Soft mount between a drone's deck and its camera carrier; four share the load.
- Datum: deck surface z = 0. The deck is 2 mm thick with a 3.4 mm hole.
- The carrier's underside is at z = 3.7. It is 1.9 mm thick with a 3.4 mm hole on the same axis.
- Must go in and hold without tools or glue.
- The four carry 5.5 g. Vibration of 400 Hz and more should fall to a fifth.
- A nylon safety tie with a 0.5 mm stem passes along the axis and should stay central at the bottom.
- Room round the axis between the two sheets: 7.5 mm diameter at mid-height, 6.6 mm just under the carrier.
- Outdoor use, cold and warm.
- 60,000 a year.

To cut 400 Hz to a fifth, the mount must ring well below 165 Hz. A solid plug in this gap would be too stiff, so the damper is a hollow ball in 30 Shore A silicone, which stays soft in the cold.

The ball is 6.7 mm across and 3.7 mm high, with a 0.55 mm wall. I estimate 0.75 N/mm each, to be tested: √(4 x 750 / 0.0055) / 2π = 118 Hz.

A 3.4 mm neck at each end fills its hole. The flange beyond is 5 mm across and tapers to 4.4 mm, so it pulls through by hand and then holds.

The tie runs through a 2.3 mm bore, which narrows to 1.4 mm in the lower flange to centre it. The mould parts along the axis over a core pin. Air blows the ball off the pin: 5.6 mm of core through a 2.3 mm neck is a stretch that this silicone takes.

CAD program (build123d, mm):

```python
"""Damper. A thin hollow ball with a neck and a flange at each end. The ball stands on z = 0."""

from build123d import *

PLATE_T = 2
BALL_D, BALL_H, BALL_SEAT_D = 6.7, 3.7, 4.4
BALL_WALL = 0.55  # in 30 Shore A silicone a ball gives 0.75 N/mm, so that the 5.5 gram camera mount rings at 120 Hz, far under the rotors
NECK_D = 3.4
DAMPER_BORE, TIE_HOLE = NECK_D - 2 * BALL_WALL, 1.4  # the lower flange centres the tie
FLANGE_D, FLANGE_TIP_D, FLANGE_T = 5, 4.4, 0.6
CARRIER_T = 1.9


def damper_room():
    """The hollow of a damper's ball, and the bore through its necks."""
    bore, low, high = DAMPER_BORE / 2, -PLATE_T - FLANGE_T, BALL_H + CARRIER_T + FLANGE_T
    floor, ceiling, seat = BALL_WALL, BALL_H - BALL_WALL, (BALL_SEAT_D - BALL_WALL) / 2
    with BuildPart() as room:
        with BuildSketch(Plane.XZ):
            with BuildLine():
                Polyline((seat, floor), (bore, floor), (bore, -PLATE_T), (TIE_HOLE / 2, -PLATE_T), (TIE_HOLE / 2, low), (0, low),
                         (0, high), (bore, high), (bore, ceiling), (seat, ceiling))
                ThreePointArc((seat, ceiling), (BALL_D / 2 - BALL_WALL, BALL_H / 2), (seat, floor))
            make_face()
        revolve(axis=Axis.Z)
    return room.part


neck, flange, tip, seat = (d / 2 for d in (NECK_D, FLANGE_D, FLANGE_TIP_D, BALL_SEAT_D))
top = BALL_H + CARRIER_T
with BuildPart() as damper:
    with BuildSketch(Plane.XZ):
        with BuildLine():
            Polyline((seat, 0), (neck, 0), (neck, -PLATE_T), (flange, -PLATE_T), (tip, -PLATE_T - FLANGE_T), (0, -PLATE_T - FLANGE_T),
                     (0, top + FLANGE_T), (tip, top + FLANGE_T), (flange, top), (neck, top), (neck, BALL_H), (seat, BALL_H))
            ThreePointArc((seat, BALL_H), (BALL_D / 2, BALL_H / 2), (seat, 0))
        make_face()
    revolve(axis=Axis.Z)
    add(damper_room(), mode=Mode.SUBTRACT)

result = damper.part
```
